In a solar toy car one gear stage takes the motor's torque to the rear axle, and this is its large gear. Datum: the axle's axis and the outer face of the steel bracket that it turns in, at the middle of its play.

- Axle: plain 2 mm wire in a 2.2 mm hole. A pupil pushes the gear on by hand.
- Pinion: 8 teeth, module 0.5, 20°, shifted by 0.3 module, 5.3 mm over the tips. It reaches from 0.2 to 5.2 mm outside the bracket.
- Reduction: 4.75.
- Centres: 11.64 mm, give or take 0.25 mm, with no adjustment.
- The gear is also the axle's stop on this side, 0.3 mm from the bracket. The axle floats 0.3 mm either way.
- The wheel's hub begins at 6.2 mm.
- The floor is 15 mm below the axis; keep 4 mm clear.
- Torque at stall: 0.48 mN m, dry. 200,000 a year.

8 x 4.75 gives 38 teeth and 20 mm over the tips, so 5 mm stays clear of the floor. Acetal runs dry against a small pinion, and moulding makes the teeth in one step.

The loose centre distance shapes the teeth. They are thinned by 0.24 mm for backlash, and the roots lie 1.7 modules deep, so the pinion's tips don't touch bottom when the shafts come close.

The load is tiny, so the disc is only 1.5 mm thick. A boss 5 mm across and 2.5 mm long stops the axle at the bracket and carries the disc to between 2.8 and 4.3 mm, within the pinion's length even as the axle floats. Disc and boss together give the bore 3.4 mm on the wire between its chamfered mouths. Three ribs, 0.3 mm wide and 0.09 mm tight, hold it there.

Teeth, boss and bore pin lie in one mould half, so they run true, and three pin gates in a ring fill the disc evenly.

The part in CadQuery (millimetres):

```python
"""Axle gear. The disc stands on z = 0, 2.8 mm outside the bracket's face, and the boss hangs under it, toward the bracket."""

from math import acos, cos, degrees, hypot, pi, radians, sin, tan
import cadquery as cq

DRAFT = 1
PRESS_BORE = 1.91  # over the crush ribs, 0.09 tight on the bare axle
FLUTE_D, CRUSH_RIB_ROOT_R = 2.3, 0.06  # only the narrow ribs touch the axle; they give, so a hand presses the gear on and it doesn't craze
GEAR_RIBS = (3, 0.3)
LEAD_IN = 0.3  # at the mouths of pressed bores
MODULE, PRESSURE_ANGLE = 0.5, 20
GEAR_TEETH = 38
GEAR_THINNING = 0.24  # the backlash; it leaves a tip land of a quarter module
DEDENDUM = 1.7  # modules
ROOT_R = 0.12
GEAR_T = 1.5
GEAR_BOSS_D, GEAR_BOSS_L = 5, 2.5


def polar(radius, angle):
    return cq.Vector(radius * cos(radians(angle)), radius * sin(radians(angle)))


def bore_edges(part, bore):
    """The round edges of a central bore."""
    return part.edges("%CIRCLE").filter(lambda e: abs(e.radius() - bore / 2) < 1e-4)


def bore_flutes(ribs, low, high, flute_d=FLUTE_D):
    """Flutes along a pressed bore, which leave its crush ribs standing."""
    count, width = ribs
    base = cq.Workplane("XY", origin=(0, 0, low))
    sectors = base.circle(flute_d / 2).extrude(high - low)
    rib = base.box(flute_d, width, high - low, centered=(False, True, False))
    for k in range(count):
        sectors = sectors.cut(rib.rotate((0, 0, 0), (0, 0, 1), k * 360 / count))
    return (
        sectors.edges("|Z")
        .filter(lambda e: hypot(e.Center().x, e.Center().y) > flute_d / 4)
        .fillet(CRUSH_RIB_ROOT_R)
    )


def spur_outline(teeth, shift=0, thinning=0, undercut=0):
    """Involute teeth, the first one on +x."""
    alpha, pitch_r = radians(PRESSURE_ANGLE), MODULE * teeth / 2
    base_r, tip_r, root_r = pitch_r * cos(alpha), pitch_r + MODULE * (1 + shift), pitch_r - MODULE * (DEDENDUM - shift)
    thickness = MODULE * (pi / 2 + 2 * shift * tan(alpha)) - thinning
    start_r = max(base_r, root_r + 2 * ROOT_R)

    def half_angle(radius):
        roll = acos(base_r / radius)
        return degrees(thickness / (2 * pitch_r) + tan(alpha) - alpha - tan(roll) + roll)

    radii = [start_r + (tip_r - start_r) * (k / 4) ** 1.5 for k in range(5)]
    step, foot, tip = 360 / teeth, half_angle(start_r), half_angle(tip_r)
    neck = foot - undercut
    toe = neck + degrees(ROOT_R / root_r)
    tooth = []  # from the foot of one tooth to the foot of the next
    for side in (-1, 1):
        flank_top, flank_end = polar(start_r, side * foot), polar(root_r + ROOT_R, side * neck)
        tooth += [
            cq.Edge.makeSpline([polar(r, side * half_angle(r)) for r in radii]),
            cq.Edge.makeLine(flank_top, flank_end),
            cq.Edge.makeTangentArc(flank_end, flank_end - flank_top, polar(root_r, side * toe)),
        ]
    tooth += [
        cq.Edge.makeThreePointArc(polar(tip_r, -tip), polar(tip_r, 0), polar(tip_r, tip)),
        cq.Edge.makeThreePointArc(polar(root_r, toe), polar(root_r, step / 2), polar(root_r, step - toe)),
    ]
    return cq.Wire.assembleEdges(
        [edge.rotate(cq.Vector(0, 0, 0), cq.Vector(0, 0, 1), k * step) for k in range(teeth) for edge in tooth]
    )


teeth, flutes = spur_outline(GEAR_TEETH, thinning=GEAR_THINNING), bore_flutes(GEAR_RIBS, -GEAR_BOSS_L, GEAR_T)
boss = cq.Solid.makeCone(
    GEAR_BOSS_D / 2 - GEAR_BOSS_L * tan(radians(DRAFT)),
    GEAR_BOSS_D / 2,
    GEAR_BOSS_L,
    pnt=cq.Vector(0, 0, -GEAR_BOSS_L),
)
gear = (
    cq.Workplane("XY")
    .add(teeth)
    .toPending()
    .extrude(GEAR_T)
    .union(cq.Workplane(obj=boss))
    .faces(">Z")
    .workplane(origin=(0, 0, 0))
    .hole(PRESS_BORE)
)
gear = bore_edges(gear, PRESS_BORE).chamfer(LEAD_IN).cut(flutes)

result = gear
```
